- Long side of a welding table. It carries the top down to two feet and is itself a clamping face.
- Datum: middle of the table's long upper edge; x along it, depth downward. All neighbours are 8 ±0.2 mm thick.
- Top: underside at depth 8, with edge notches 30.3 mm long at x = -300, 0, 300.
- End plates: outer faces at x = ±400. Their tabs, 7.7 mm high, are 20 mm long at depths 50 and 100, and 30 mm long at 275, 475 and 675.
- Cross ribs: at x = ±150, depth 8 to 140, with 20 mm tabs at depths 50 and 100.
- Corner gussets: 30 mm tabs at x = ±350, depth 400.
- Foot plates: 30 mm tabs at x = ±350, underside at depth 800, reaching in to x = ±320.
- Accessories: 16 +0.2 mm holes at 50 mm pitch, the first 25 mm from end and face; needed to depth 100 all along and 400 at the ends.
- Loads: 100 N along x at the top; up to 2,750 N up each leg.
- Below, keep 350 x 500 mm open.
- 600 a year.

One flat plate does the work of a rail and two leg halves. It resists sway as a portal, so the space below needs no brace. I laser-cut it from 8 mm S355, which also matches the neighbours' sheet.

The apron reaches depth 150: three rows of holes, and the ribs stay hidden. The legs are 92 mm wide, which leaves 8.95 mm of metal beside the inner hole column. Below the last row, at 475 mm, they taper to 80 mm and end level with the foot plate's inner reach. With 50 N on each leg, the 650 mm free length bends by 50 x 650³/(3 x 210,000 x 341,000) = 0.06 mm.

End plates and foot plates enter notches open at the edge; ribs and gussets enter closed slots 8.4 mm wide. All are 0.3 mm longer than their tabs. Three tabs, 7.7 mm high, locate the top and stay below its face. The 2,750 N up a leg puts 2,750/(8 x 51.8) = 7 N/mm² of direct compression on its weakest row of holes.

CAD program (CadQuery, mm):

```python
"""Side plate."""

import cadquery as cq

LENGTH = 800  # along x here, which is the whole table's y
T = 8  # all plates; the heavy tables of the 16 system have 12, so this one takes bolts with a grip for 8
T_TOL = 0.2  # either way: levelled laser-grade sheet is ordered to this, and each sheet is measured
HOLE_D = 16.1
PITCH = 50
FRAME_DEPTH = 800
APRON_DEPTH = 150
LEG_W = 92
LEG_END_W = 80
TAPER_FROM, TAPER_TO = 520, 550
APRON_ROWS = APRON_DEPTH // PITCH
LEG_ROWS = 7  # below the apron
LEG_MIDDLE = PITCH  # from the corner: between the leg's two columns of holes
SMALL_HOLE_D = 10
SMALL_HOLES = 5
GUSSET_DEPTH = 400
TAB = 30
SHORT_TAB = 20
PLAY = 0.3  # a slot is this much larger than its tab
SLOT_W = T + T_TOL + 0.2  # still has play on the thickest sheet
TAB_H = T - T_TOL - 0.1  # stays under the clamping face of the thinnest sheet
LEAD_IN = 0.5  # on a tab's corners
RELIEF_R = 1
SIDE_TOP_TABS = (-300, 0, 300)
APRON_TAB_DEPTHS = (50, 100)  # short tabs of the corners and of the ribs
LEG_TAB_DEPTHS = (275, 475, 675)
CROSS_RIB_Y = 150


def cut_slots(plate, places, width, height):
    """Slots, or notches if centred on an edge, with a relief in each corner."""
    corners = [(x + i * width / 2, y + j * height / 2) for x, y in places for i in (-1, 1) for j in (-1, 1)]
    slots = cq.Workplane("XY").pushPoints(places).rect(width, height).extrude(T)
    reliefs = cq.Workplane("XY").pushPoints(corners).circle(RELIEF_R).extrude(T)
    return plate.cut(slots).cut(reliefs)


def add_tabs(plate, places, length):
    """Tabs that point along y, with a lead-in, and relieved at the root so that the shoulders seat."""
    half = length / 2
    tab = (
        cq.Workplane("XY")
        .polyline([(-half, 0), (-half, TAB_H - LEAD_IN), (LEAD_IN - half, TAB_H),
                   (half - LEAD_IN, TAB_H), (half, TAB_H - LEAD_IN), (half, 0)])
        .close()
        .extrude(T)
    )
    for x, y in places:
        plate = plate.union(tab.translate((x, y, 0)))
    roots = [(x + side * half, y) for x, y in places for side in (-1, 1)]
    return plate.cut(cq.Workplane("XY").pushPoints(roots).circle(RELIEF_R).extrude(T))


def make_half_portal(edge):
    """Half an apron with its leg half, which ends at x = edge; y = 0 is the working face."""
    middle = edge - LEG_MIDDLE
    plate = (
        cq.Workplane("XY")
        .polyline([(0, -T), (0, -APRON_DEPTH), (edge - LEG_W, -APRON_DEPTH), (edge - LEG_W, -TAPER_FROM),
                   (edge - LEG_END_W, -TAPER_TO), (edge - LEG_END_W, -FRAME_DEPTH), (edge, -FRAME_DEPTH),
                   (edge, -T)])
        .close()
        .extrude(T)
    )
    apron_holes = (
        cq.Workplane("XY", origin=(edge / 2, -APRON_DEPTH / 2, 0))
        .rarray(PITCH, PITCH, int(edge / PITCH), APRON_ROWS)
        .circle(HOLE_D / 2)
        .extrude(T)
    )
    leg_holes = (
        cq.Workplane("XY", origin=(middle, -APRON_DEPTH - LEG_ROWS * PITCH / 2, 0))
        .rarray(PITCH, PITCH, 2, LEG_ROWS)
        .circle(HOLE_D / 2)
        .extrude(T)
    )
    small_holes = (
        cq.Workplane("XY")
        .pushPoints([(middle, -PITCH * (row + 1)) for row in range(SMALL_HOLES)])
        .circle(SMALL_HOLE_D / 2)
        .extrude(T)
    )
    plate = plate.cut(apron_holes).cut(leg_holes).cut(small_holes)
    plate = cut_slots(plate, [(middle, -GUSSET_DEPTH)], TAB + PLAY, SLOT_W)
    return cut_slots(plate, [(middle, -FRAME_DEPTH)], TAB + PLAY, 2 * T)


edge = LENGTH / 2
side = make_half_portal(edge)
side = cut_slots(side, [(edge, -depth) for depth in APRON_TAB_DEPTHS], 2 * T, SHORT_TAB + PLAY)
side = cut_slots(side, [(edge, -depth) for depth in LEG_TAB_DEPTHS], 2 * T, TAB + PLAY)
side = cut_slots(side, [(CROSS_RIB_Y, -depth) for depth in APRON_TAB_DEPTHS], SLOT_W, SHORT_TAB + PLAY)
side = side.mirror("YZ", union=True)
side = add_tabs(side, [(x, -T) for x in SIDE_TOP_TABS], TAB)

result = side
```
